Oil at up to 185 bar in a prosthetic knee's damper is throttled by a turning 6 mm steel spool, and this part is the spool's housing, pressed into an aluminium block. Heights count from the block's lower face: the bore is 10 mm wide up to 26.3, then 9.8 mm up to 48, where the pressure oil arrives; a 3 mm return drilling meets it at 21.5, on the front. The spool's opposed 2.5 mm ports lie at 29.8 and its end at 33.5; a 2 mm pin on it, at 9.3 and reaching 4.2 mm from the axis, must be stopped after 90 degrees, evenly about the front. A 1 mm O-ring on the spool, at 16.5, keeps the returning oil from the pin and the lower end. An 8 mm thrust bearing, 3.5 thick, sits in the lower end, and a 4 mm check ball with its spring must close the top against inflow. The knees need 8,000 a year, tight from -10 to 85 °C.

A spool only seals if its play stays the same hot and cold, so the sleeve is steel like the spool: 42CrMo4, turned from tempered bar, ground outside and honed inside.

Pressing shrinks a bore. I therefore separate the two jobs. The lower 26 mm is 10.03 mm across and grips the block, and its bore is eased to 6.02 mm. The sealing part is a free nose, 7.8 mm across, with oil all round it. At 185 bar its 0.9 mm wall closes the bore by under 0.003 mm, half of the spool's 0.006 mm play.

Pressure enters by two opposite 2.5 mm ports, which keeps the spool centred. The 3 mm outlet lies 4.5 mm below the top of the press fit, so a ring of tight metal remains above it.

A slot 7.1 mm wide stops the pin at both ends of its 90 degrees. Slot and ports are cut in one set-up, which times them. The check ball's seat and cage are drilled into the nose.

The thrust bearing's seat is bored to 8.1 mm. At 8.0 mm it would have no play, and pressing closes it by 0.01 mm or more, so the 8 mm bearing would jam.

CAD program (FreeCAD, mm):

```python
"""Valve sleeve. The block's lower face lies at z = 26; x points to the front."""

import math
import FreeCAD as App
import Part
from FreeCAD import Vector


def sin(degrees):
    return math.sin(math.radians(degrees))


def tan(degrees):
    return math.tan(math.radians(degrees))


LEAD_IN = 0.4
BLOCK_UNDER = 26
SPOOL_D = 6
SPOOL_TOP = 59.5
THRUST_H = 3.5
VALVE_TURN = 90
METER_D = 2.5
HOME_PIN_D = 2
HOME_PIN_EDGE = 0.2
HOME_PIN_TIP = 4.2
HOME_TOP, HOME_FLOOR, HOME_BORE, HOME_CORNER = 38.5, 1, 6.8, 1.6
HOME_W = round((2 * (HOME_PIN_TIP - HOME_PIN_EDGE) + HOME_PIN_D) * sin(VALVE_TURN / 2), 1)
SLEEVE_D = 10
SLEEVE_FIT_TOP = 52
SLEEVE_NOSE = 7.8
SLEEVE_TOP = 72.5
CAGE_D = 5
EASED_D, EASED_TOP = 6.02, 53  # the bore is wider where pressing closes it by 0.007
THRUST_SEAT = 8.1  # thrust bearing F3-8M, 8 wide; pressing closes the seat by 0.01 or more
PORT_D = 3
OUTLET_Z = 47.5
LOWER_PORT_Z = 55.8
CHECK_SEAT = 63.5
PRESSED = 0.03


def boss(d, start, end):
    """A round feature along z."""
    return Part.makeCylinder(d / 2, end - start, Vector(0, 0, start))


def drilled(d, mouth, floor, point=118):
    """A blind hole along z from its mouth to its floor, with the drill's point."""
    hole = boss(d, min(mouth, floor), max(mouth, floor))
    tip = Part.makeCone(d / 2, 0, d / 2 / tan(point / 2), Vector(0, 0, floor), Vector(0, 0, floor - mouth))
    return hole.fuse(tip)


# Working pressure stands round its nose and enters by two opposite ports. The nose is clear of the press fit; its bore is honed and the spool
# is ground to match. Both are steel, so the play keeps hot and cold, and 185 bar closes it by under 0.003.
# Shut, with the oil at 85 °C, it lets the knee sink about 0.2 degrees a second under 60 N m
valve = boss(SLEEVE_D + PRESSED, BLOCK_UNDER, SLEEVE_FIT_TOP)
valve = valve.makeChamfer(LEAD_IN, [e for e in valve.Edges if abs(e.CenterOfMass.z - SLEEVE_FIT_TOP) < 1e-4])
valve = valve.fuse(boss(SLEEVE_NOSE, BLOCK_UNDER, SLEEVE_TOP)).removeSplitter()

# its flanks stop the spool's pin at open and at shut
slot = Part.makeBox(SLEEVE_D, HOME_W, 30, Vector(HOME_FLOOR, -HOME_W / 2, HOME_TOP - 30))
slot = slot.makeFillet(HOME_CORNER, [e for e in slot.Edges if e.BoundBox.XLength > 1])

for tool in (
    boss(THRUST_SEAT, BLOCK_UNDER, BLOCK_UNDER + THRUST_H + 0.3),
    drilled(HOME_BORE, BLOCK_UNDER, HOME_TOP + 0.5),  # the spool's ring passes the slot untouched
    drilled(SPOOL_D - 0.1, BLOCK_UNDER, SPOOL_TOP + 0.9, 140),
    boss(SPOOL_D, BLOCK_UNDER, SPOOL_TOP + 0.3),
    boss(EASED_D, BLOCK_UNDER, EASED_TOP),
    drilled(CAGE_D, SLEEVE_TOP, CHECK_SEAT),  # the check ball's cage and seat
    boss(PORT_D, SPOOL_TOP, SLEEVE_TOP),
    Part.makeCylinder(METER_D / 2, 2 * SLEEVE_D, Vector(-SLEEVE_D, 0, LOWER_PORT_Z), Vector(1, 0, 0)),
    Part.makeCylinder(PORT_D / 2, SLEEVE_D, Vector(0, 0, OUTLET_Z), Vector(1, 0, 0)),
    slot,
):
    valve = valve.cut(tool)

result = valve.removeSplitter()
Part.show(result)
```
